Please design the left carrier for one track's wheels and gears on a pool robot. Datum: x outboard from the robot's middle, y rearward, z up from the pool floor; points are (y, z).

- Tub: wall at x 122.7 at the floor, z 24, leaning out 1° above it; Ø9 bosses to x 135 at (-75, 42), (-75, 88), (28, 42), (95, 88), 4.2 mm screws, as for the wheel discs and side plate. Drain flaps in the floor reach out to x 118.8, at y -81 to -25 and -20 to 36, and swing down.
- Wheel bushes: Ø27.5 seats, x 146.5 to 177.4, at (-133, 55) and (137.6, 55); a screwed disc keeps each wheel. Bush and disc have lugs that need an off-centre hollow.
- Wheel gear rings: front Ø62 from x 132.5, rear Ø75 from 136.2.
- Brush at (-144.5, 43.5): bush 12 x 14 x 9, pinion Ø24 inside the front ring, roller cap Ø53 out to x 118.
- Idler pins Ø8 at (58.5, 39.6), (88.6, 46), gears from x 136.2. The rear pin takes 280 N at x 140.2.
- Drive shaft at (61, 66.5): bush 8 x 10 x 10, coupling Ø16 to x 123.
- Spool Ø34 at (78, 22), open below.
- Side plate: seats x 148 at (-27.7, 72), (32.3, 72), (2.3, 30).

Flooded; 30,000 a year.

The wheels, idlers and drive shaft need true centres, or their gears won't mesh. So the housing is a single ABS moulding, with 2.5 mm walls and a slide, and it carries all these seats.

The rear idler's pin decides the inside. Its socket is 10.6 mm deep, and 280 N acts 10.1 mm from the socket's middle. That gives 280 x 10.1 x 6 / (8 x 10.6²) = 19 MPa at the edge, plus 3 MPa direct. ABS stands it at the current limit but would creep under it for long. Ribs run from both idler bosses to their neighbours and rise to x 135, just 1.2 mm under the gears, to keep the bosses from leaning too. They don't lower the pressure in the socket, so the drive mustn't stay stalled at that limit.

The wheel stubs are cored from inboard to walls of about 2.2 mm, round a central screw boss. Each has an off-centre hollow of 12.3 mm radius. In the front stub the brush pinion runs in it. The rear stub has it too, so that the same bush and disc lugs key into both.

The underside is notched round the spool, which leaves it open to rinse.

The part in CadQuery (millimetres):

```python
"""Side housing left, drawn with z pointing outboard from the robot's middle: its x is the robot's y, and its y the robot's z. Only tub_body is drawn in the robot's own axes."""

import math
import cadquery as cq

WALL = 2.5
DRAFT = 1  # degrees, on walls
RIB_DRAFT = 0.6  # degrees, on ribs, bosses and bores
SHUT_OFF = 4  # degrees, where the halves of a mould slide shut on each other
CORNER_R, ROOT_R = 1.2, 1  # in the inside corners of walls, and at the roots of bosses and ribs
PRESS = 0.08  # interference of what is pressed into plastic
PILOT = {2.9: 2.3, 3.5: 2.8, 4.2: 3.4}  # mouths of the cored holes for thread-forming screws
CLEAR = {2.9: 3.3, 3.5: 4, 4.2: 4.8}
TOOTH_PITCH = 6.85
TRACK_TEETH = 123
WHEEL_TEETH = 44
PITCH_R = WHEEL_TEETH * TOOTH_PITCH / (2 * math.pi)
WHEELBASE = (TRACK_TEETH - WHEEL_TEETH) * TOOTH_PITCH / 2
CLEAT_TOP = PITCH_R + 7
FRONT = (-133, CLEAT_TOP)  # axes across the robot, as (y, z)
REAR = (FRONT[0] + WHEELBASE, CLEAT_TOP)
STUB_D, STUB_FOOT_D, STUB_SHOULDER, STUB_END = 27.5, 32, 146.5, 177.4
MODULE = 1.5
GEAR_IN = 136.2
SPOOL_TEETH = 17
IDLER_TEETH, PINION_TEETH, RING_TEETH = 18, 18, 48  # 90 rpm at the motor give 0.17 m/s at the track
AXLE_D = 8
AXLE_SEAT = 124.8
AXLE_BOSS_D = 13
SPOOL = (78, 22)
SPOOL_FLANGE_R = 17
NOTCH_Y = (47.6, 104.6)


def centres(teeth, mate, module=MODULE):
    return module * (teeth + mate) / 2


def bearing(a, b):
    return math.degrees(math.atan2(b[1] - a[1], b[0] - a[0]))


def toward(a, angle, distance):
    return (a[0] + distance * math.cos(math.radians(angle)), a[1] + distance * math.sin(math.radians(angle)))


def between(a, to_a, b, to_b):
    """The point at these distances from a and b, on the left of the line from a to b."""
    d = math.dist(a, b)
    return toward(a, bearing(a, b) + math.degrees(math.acos((to_a**2 + d**2 - to_b**2) / (2 * to_a * d))), to_a)


def mirrored(*spots):
    return [(side * x, y) for x, y in spots for side in (1, -1)]


WHEEL_PULL = 0.3  # the track draws the rear wheel toward its idler, which stands so much further off
REAR_IDLER = between(SPOOL, centres(SPOOL_TEETH, IDLER_TEETH), REAR, centres(IDLER_TEETH, RING_TEETH) + WHEEL_PULL)
FRONT_IDLER = toward(SPOOL, 138, centres(SPOOL_TEETH, IDLER_TEETH))
IDLERS = [FRONT_IDLER, REAR_IDLER]
MOTOR = toward(FRONT_IDLER, 84.7, centres(IDLER_TEETH, PINION_TEETH))
BRUSH_MODULE = 1.25
BRUSH_TEETH = 17
BRUSH_RING_TEETH = 43
BRUSH_BOSS_END = 131.5
BRUSH_WAY = 225  # degrees from the front axle
BRUSH = toward(FRONT, BRUSH_WAY, centres(BRUSH_RING_TEETH, -BRUSH_TEETH, BRUSH_MODULE))
JOURNAL_D = 12
PINION_ROOM_R = 12.3  # hollow in each stub
FLOOR_Z, TUB_X, TUB_FRONT, TUB_REAR = 24, 122.7, -91.3, 151.4
TUB_BOW, TUB_CORNER, TUB_BILGE = 600, 26, 8
FACET, FACET_WAY, FACET_RISE = (109.5, 129.5), 38, 30  # the bevel under each stern corner: where it leaves the floor, and the degrees at which it faces and rises
FLANGE_Z = 103
DRAIN_X = 104.6
DRAIN_W = 29.8
DRAIN_L = 57.5
DRAIN_Y = (-52.7, 7.9)
SIDE_SCREWS, SIDE_BOSS_END = [(-75, 42), (-75, 88), (28, 42), (95, 88)], 135
HOUSING_R, HOUSING_IN, HOUSING_RIM, HOUSING_MID = 45.5, 122.5, 145, 148
HOUSING_MID_Y, SLOPE_X, NOTCH_PARTING = (-85, 89), 117.6, 127.5
DOME_R, DOME_X, DOME_Z = 125, 100, 82  # the ball that closes each tail: its radius, and its crown, which lies over the rear axle
SCOOP, SCOOP_R, SCOOP_RIM_R, SCOOP_LEAN = (97, 40), 39, 5, 24  # the dished facet in the dome's front; it leans out from the edge of the tub's floor by so many degrees
CHEEK_X, CHEEK_R, CHEEK_RELIEF_R = 117.5, 39, 30
SEAM_W, NOSE_SEAM_AT = 0.6, 207  # degrees about the front axle
DENT_DEEP, DENT_ROWS = 1.2, [(-88, 3, 5.3, (128, 134.7, 141.4)), (44.2, 2, 3.2, (126.3, 130.8, 135.3, 139.8))]  # y, length, width, each x
PLATE_Y = (FRONT[0] + REAR[0]) / 2
PLATE_SCREWS = [(PLATE_Y - 30, 72), (PLATE_Y + 30, 72), (PLATE_Y, 30)]
NOSE_RIBS = [(FRONT, at) for at in [toward(FRONT, angle, HOUSING_R) for angle in (90, 135, 180, BRUSH_WAY, 285)] + SIDE_SCREWS[:2]]
HOUSING_RIBS = [
    *[(REAR, toward(REAR, angle, HOUSING_R)) for angle in (90, 45, 0, -45, -90)], (REAR, SIDE_SCREWS[3]), (MOTOR, SIDE_SCREWS[3]), (MOTOR, PLATE_SCREWS[1]),
    *[(FRONT_IDLER, at) for at in (SIDE_SCREWS[2], MOTOR, REAR_IDLER)], *[(REAR_IDLER, at) for at in (MOTOR, SIDE_SCREWS[3], REAR, (REAR[0], FLOOR_Z - 5))],
]
HOUSING_RIB_END = GEAR_IN - 1.2  # just under the gears, to keep the rear idler's axle upright
SHAFT_D = 8
COUPLING_ROOM_D, COUPLING_ROOM_END, BUSH_BOSS_END = 18.5, 124.3, 133.5


def slope(degrees):
    return math.tan(math.radians(degrees))


def pegs(spots, root, tip, d, draft=RIB_DRAFT):
    """Round bosses or cored holes along z, d across at the tip and wider toward the root."""
    height = abs(tip - root)
    if draft:
        root_r = d / 2 + height * slope(draft)
        low_r, high_r = (root_r, d / 2) if tip > root else (d / 2, root_r)
        peg = cq.Solid.makeCone(low_r, high_r, height)
    else:
        peg = cq.Solid.makeCylinder(d / 2, height)
    return cq.Workplane(origin=(0, 0, min(root, tip))).pushPoints(spots).eachpoint(lambda loc: peg.moved(loc), True).combine()


def bores(spots, mouth, end, d):
    """Straight holes along z, with a lead-in at the mouth."""
    return pegs(spots, mouth, end, d, 0).union(pegs(spots, mouth, mouth + math.copysign(0.4, end - mouth), d, 45))


def pilots(spots, mouth, end, screw):
    """Cored holes for thread-forming screws; they narrow from the mouth by the draft."""
    holes = pegs(spots, mouth, end, PILOT[screw] - 2 * abs(end - mouth) * slope(RIB_DRAFT))
    return holes.union(pegs(spots, mouth, mouth + math.copysign(0.5, end - mouth), PILOT[screw] - 0.1, 45))


def blocks(boxes, root, tip, draft=DRAFT):
    """Pads, ribs or pockets along z. Each box (x0, x1, y0, y1) is their size at the root; they narrow toward the tip."""
    pads = cq.Workplane()
    for x0, x1, y0, y1 in boxes:
        plan = cq.Workplane(origin=((x0 + x1) / 2, (y0 + y1) / 2, root)).rect(x1 - x0, y1 - y0)
        pads = pads.union(plan.extrude(tip - root, taper=draft))
    return pads


def ribs(pairs, root, tip, thick):
    """Ribs that stand along z between pairs of points, and are so thick at the tip."""
    height = tip - root
    frame = cq.Workplane()
    for a, b in pairs:
        plane = cq.Plane(((a[0] + b[0]) / 2, (a[1] + b[1]) / 2, root), (b[0] - a[0], b[1] - a[1], 0), (0, 0, 1))
        plan = cq.Workplane(plane).rect(math.dist(a, b), thick + 2 * height * slope(RIB_DRAFT))
        frame = frame.union(plan.extrude(height, taper=RIB_DRAFT))
    return frame


def tapered(near_z, near, far_z, far):
    """A block between two outlines, each at its own level."""
    return (
        cq.Workplane(origin=(0, 0, near_z)).polyline(near).close()
        .workplane(offset=far_z - near_z).polyline(far).close()
        .loft(ruled=True)
    )


def grown(body, by):
    """The body with all its faces moved outward, and rounded where they part."""
    solids = []
    for solid in body.solids().vals():
        skin = max(solid.shell([], by).Shells(), key=lambda shell: shell.BoundingBox().DiagonalLength)
        solids.append(cq.Solid.makeSolid(skin))
    return cq.Workplane().newObject(solids).combine()


def tub_body(inset, bevelled=True):
    """The tub as one solid, or the room that lies inset inside it."""
    top = FLANGE_Z + 8
    sterns, fronts = [], []
    for z in (top, FLOOR_Z + inset):
        out = (z - FLOOR_Z) * slope(DRAFT) - inset
        x, rear, bow = TUB_X + out, TUB_REAR + out, TUB_BOW + out
        corner_y = rear - bow + math.sqrt(bow**2 - x**2)
        stern = (
            cq.Sketch()
            .segment((x, corner_y), (x, 70))
            .segment((-x, 70))
            .segment((-x, corner_y))
            .arc((-x, corner_y), (0, rear), (x, corner_y))
            .assemble()
            .vertices(">Y")
            .fillet(TUB_CORNER + out)
        )
        sterns.append(stern.moved(cq.Location((0, 0, z))))
        y0, y1 = TUB_FRONT - out, 96 - (top - z) * slope(DRAFT)
        front = cq.Sketch().rect(2 * x, y1 - y0).vertices().fillet(4 + out)
        fronts.append(front.moved(cq.Location((0, (y0 + y1) / 2, z))))
    body = cq.Workplane().placeSketch(*sterns).loft(ruled=True)
    body = body.edges("<Z").edges("not <Y").fillet(TUB_BILGE - inset)
    if bevelled:
        for at, way in zip(mirrored(FACET), (FACET_WAY, 180 - FACET_WAY)):
            facet = cq.Plane((*at, FLOOR_Z), normal=(*toward((0, 0), way, -slope(FACET_RISE)), 1))
            body = body.cut(cq.Workplane(facet).workplane(offset=inset).rect(200, 200).extrude(-50))
    return body.union(cq.Workplane().placeSketch(*fronts).loft(ruled=True))


def housing_band(inset, low):
    top = HOUSING_MID + inset
    radius = HOUSING_R - inset + (HOUSING_MID - HOUSING_RIM) * slope(DRAFT)
    low_radius = radius - (top - low) * slope(DRAFT)
    return (
        cq.Workplane(origin=(PLATE_Y, FRONT[1], top))
        .slot2D(WHEELBASE + 2 * radius, 2 * radius)
        .workplane(offset=low - top)
        .slot2D(WHEELBASE + 2 * low_radius, 2 * low_radius)
        .loft(ruled=True)
    )


PINION_ROOMS = [toward(axle, BRUSH_WAY, math.dist(FRONT, BRUSH)) for axle in (FRONT, REAR)]


def stub_rooms(inset, corner):
    """The hollows of the two wheel stubs round their screw bosses, which are cored from the inboard side."""
    inset += corner
    rooms = (
        pegs([FRONT, REAR], 96, STUB_SHOULDER - inset, STUB_FOOT_D - 2 * inset)
        .union(pegs([FRONT, REAR], STUB_SHOULDER - inset - 1, STUB_END - inset, STUB_D - 2 * inset))
        .cut(pegs(PINION_ROOMS, STUB_END + 1, BRUSH_BOSS_END - inset, 2 * (PINION_ROOM_R + inset)))
        .cut(pegs([BRUSH], BRUSH_BOSS_END, 95, JOURNAL_D + 2 + 2 * inset))
        .cut(pegs([FRONT, REAR], STUB_END, STUB_END - 11.8 - inset, 3.2 + 2 * inset))
    )
    return grown(rooms, corner)


def nose_cheek(inset):
    """The rounded cheek on the nose's inner face, which runs out round the roller's cap."""
    face, top, rim = HOUSING_IN + inset, CHEEK_X + inset, HOUSING_R - 0.6 - inset
    y, z = BRUSH[0] - FRONT[0], BRUSH[1] - FRONT[1]
    return (
        cq.Workplane("XZ")
        .moveTo(rim, face)
        .radiusArc((CHEEK_R - inset / 2, top), 12 - inset)
        .lineTo(23 + inset, top)
        .lineTo(22 + inset, face + 0.5)
        .lineTo(rim, face + 0.5)
        .close()
        .revolve(360, (0, 0), (0, 1))
        .cut(pegs([(y, z)], CHEEK_X - 1, HOUSING_IN + 4, 2 * (CHEEK_RELIEF_R - 0.7 + 1.2 * inset), 10))
        .cut(blocks([(-8 - inset, 60, -60, 60), (-30, 0, -60, z)], CHEEK_X - 1, HOUSING_IN + 4, draft=5))
    )


def notch_block(faces, leans, low):
    """A block across the housing's underside. faces: its front, rear and top at NOTCH_PARTING, which lean by so many degrees toward outboard."""
    plans = []
    for z in (low, HOUSING_MID + 12):
        front, rear, top = [face + (z - NOTCH_PARTING) * slope(lean) for face, lean in zip(faces, leans)]
        plans += [z, [(front, -40), (rear, -40), (rear, top), (front, top)]]
    return tapered(*plans)


def spool_notch():
    """The outboard part of the notch in which the spool lies."""
    return notch_block((NOTCH_Y[0] - 1.4, NOTCH_Y[1] - 0.5, 29), (-RIB_DRAFT, SHUT_OFF, RIB_DRAFT), NOTCH_PARTING)


def tail_dome(inset):
    """A ball's cap, drawn out forward to the spool. Its front is scooped out along the edge of the tub's floor."""
    r = DOME_R - inset
    dome = (
        cq.Workplane("XZ", origin=(0, DOME_Z, DOME_X + DOME_R))
        .moveTo(SPOOL[0], 0)
        .lineTo(SPOOL[0], r)
        .lineTo(REAR[0], r)
        .threePointArc(toward((REAR[0], 0), 45, r), (REAR[0] + r, 0))
        .close()
        .revolve(360, (0, 0), (1, 0))
    )
    dish = cq.Plane((*SCOOP, SLOPE_X - (SCOOP[1] - FLOOR_Z) * slope(SCOOP_LEAN)), (-1, 0, 0), (0, slope(SCOOP_LEAN), 1))
    scoop = cq.Workplane(dish).workplane(offset=inset).circle(SCOOP_R + inset).extrude(-30)
    return dome.cut(scoop.edges(">Z").fillet(SCOOP_RIM_R + inset))


def housing_body(inset=0.0):
    """A side housing as one solid, or the room that lies inset inside it."""
    bottom, y0 = FRONT[1] - HOUSING_R, NOTCH_Y[0] - 1.3
    inner_face = tail_dome(inset).union(blocks([(-200, SPOOL[0] + 10, 0, 110)], HOUSING_IN + inset, 160, draft=0))
    tub = tub_body(-0.15 - inset, bevelled=not inset).rotate((0, 0, 0), (1, 1, 1), -120)  # from the robot's axes to the housing's
    body = (
        housing_band(inset, DOME_X - 1)
        .intersect(inner_face)
        .union(nose_cheek(inset).translate((*FRONT, 0)))
        .cut(tub)
    )
    # the sloping inner face below the tub's floor
    foot, crest = HOUSING_IN + 1.2 + inset, SLOPE_X + 1.5 * inset
    body = body.union(tapered(
        foot, [(TUB_FRONT - 9 + inset, bottom + 0.6 + inset), (y0 - inset, bottom + 0.6 + inset), (y0 - inset, FLOOR_Z - 0.2 - inset), (TUB_FRONT - 9 + inset, FLOOR_Z - 0.2 - inset)],
        crest, [(TUB_FRONT + inset, FLOOR_Z - 1.4 - inset), (y0 - 0.2 - inset, FLOOR_Z - 1.4 - inset), (y0 - 0.2 - inset, FLOOR_Z - 0.35 - inset), (TUB_FRONT + inset, FLOOR_Z - 0.35 - inset)],
    ))
    if inset:  # walls ahead of and behind the spool
        body = body.cut(notch_block((y0 - inset + 0.3, NOTCH_Y[1] + inset + 0.2, FLOOR_Z + 1.2 + inset), (RIB_DRAFT, -RIB_DRAFT, -SHUT_OFF), 110))
    return body


def housing_room():
    """The gear room between stubs, bosses and the ribs that keep them upright. It is drawn small and then grown, which rounds its corners."""
    r = CORNER_R
    posts = [([FRONT, REAR], HOUSING_MID + 5, STUB_FOOT_D - 0.1), ([BRUSH], BRUSH_BOSS_END, JOURNAL_D + 7), ([MOTOR], BUSH_BOSS_END, SHAFT_D + 7),
             (IDLERS, GEAR_IN - 0.8, AXLE_BOSS_D), (SIDE_SCREWS, SIDE_BOSS_END + WALL, 13.6), (PLATE_SCREWS, HOUSING_MID + 5, 8.3)]
    room = housing_body(WALL + r)
    for spots, end, d in posts:
        room = room.cut(pegs(spots, 96, end + r, d + 2 * r))
    frame = (
        ribs(NOSE_RIBS, 96, BRUSH_BOSS_END - 0.2, 0.6 * WALL)
        .union(ribs(HOUSING_RIBS, 96, HOUSING_RIB_END, 0.6 * WALL))
        .cut(pegs([MOTOR], GEAR_IN, BUSH_BOSS_END - 0.2, SHAFT_D + 8))  # room for the bush's flange
    )
    return grown(room, r).cut(frame)


def make_side_housing_left():
    y0, y1 = NOTCH_Y[0] - 1.3, NOTCH_Y[1] - 0.6
    root = STUB_D / 2 + (STUB_END - STUB_SHOULDER) * slope(RIB_DRAFT)
    stub = (
        cq.Workplane("XZ")
        .polyline([(0, HOUSING_RIM - 1), (STUB_FOOT_D / 2 + 1, HOUSING_RIM - 1), (STUB_FOOT_D / 2 + 1, STUB_SHOULDER), (root, STUB_SHOULDER), (STUB_D / 2, STUB_END), (0, STUB_END)])
        .close()
        .revolve(360, (0, 0), (0, 1))
        .edges("%CIRCLE")
        .edges(cq.selectors.RadiusNthSelector(1))
        .fillet(0.5)
    )
    pinion_room = pegs([(0, 0)], STUB_END + 1, BRUSH_BOSS_END, 2 * PINION_ROOM_R).edges("<Z").fillet(ROOT_R)

    housing = housing_body().cut(blocks([(-200, HOUSING_MID_Y[0], 0, 110), (HOUSING_MID_Y[1], 200, 0, 110)], HOUSING_MID + 1, HOUSING_RIM))
    for axle in (FRONT, REAR):
        housing = housing.union(stub.translate((*axle, 0)))
    housing = housing.cut(housing_room())
    for spot in PINION_ROOMS:
        housing = housing.cut(pinion_room.translate((*spot, 0)))
    # notch for the spool
    housing = (
        housing.cut(blocks([(y0 - 0.4, y1 + 0.4, -5, FLOOR_Z + 0.7)], 100, NOTCH_PARTING + 0.5, draft=RIB_DRAFT))
        .cut(spool_notch())
        .cut(pegs([SPOOL], 100, 130, 2 * SPOOL_FLANGE_R + 3))
    )
    # the drain windows bite through the slope's crest, so that the flaps swing clear
    housing = housing.cut(blocks([(y - DRAIN_L / 2 + 1, y + DRAIN_L / 2 - 1, 12, FLOOR_Z + 3) for y in DRAIN_Y], SLOPE_X - 1, DRAIN_X + DRAIN_W / 2 + 0.1, draft=30))
    # two rows of dents in the underside, a seam along the front row and one across the nose
    bottom = FRONT[1] - HOUSING_R
    for y, length, width, places in DENT_ROWS:
        housing = housing.cut(cq.Workplane().pushPoints([(y, bottom, x) for x in places]).box(length, 2 * DENT_DEEP, width))
    y, length, *_ = DENT_ROWS[0]
    seam = cq.Workplane().box(2 * SEAM_W, SEAM_W, HOUSING_MID - HOUSING_IN, centered=(True, True, False))
    for spot, way in [((y - length / 2, bottom), 90), (toward(FRONT, NOSE_SEAM_AT, HOUSING_R), NOSE_SEAM_AT)]:
        housing = housing.cut(seam.rotate((0, 0, 0), (0, 0, 1), way).translate((*spot, HOUSING_IN)))

    # hollows and seats of the stubs and bosses
    housing = (
        housing.cut(stub_rooms(2.2, ROOT_R))
        .cut(pilots([FRONT, REAR], STUB_END, STUB_END - 12.2, 4.2))
        .cut(bores(IDLERS, GEAR_IN - 0.8, AXLE_SEAT, AXLE_D - PRESS))
        .cut(pegs(SIDE_SCREWS, 110, SIDE_BOSS_END, 9.3))
    )
    for y, z in SIDE_SCREWS:  # lead-ins, which clear the roots of the tub's bosses
        housing = housing.cut(pegs([(y, z)], TUB_X - 1, TUB_X + (z - FLOOR_Z) * slope(DRAFT) + ROOT_R, 9.4, 45))
    return (
        housing.cut(pegs(SIDE_SCREWS, SIDE_BOSS_END - 1, HOUSING_RIM, CLEAR[4.2], 0))
        .cut(pilots(PLATE_SCREWS, HOUSING_MID, 127, 4.2))
        .cut(bores([BRUSH], HOUSING_IN, BRUSH_BOSS_END + 1, JOURNAL_D + 2 - PRESS))
        .cut(pegs([MOTOR], 110, COUPLING_ROOM_END, COUPLING_ROOM_D))
        .cut(bores([MOTOR], BUSH_BOSS_END, 110, SHAFT_D + 2 - PRESS))
    )


result = make_side_housing_left()
```
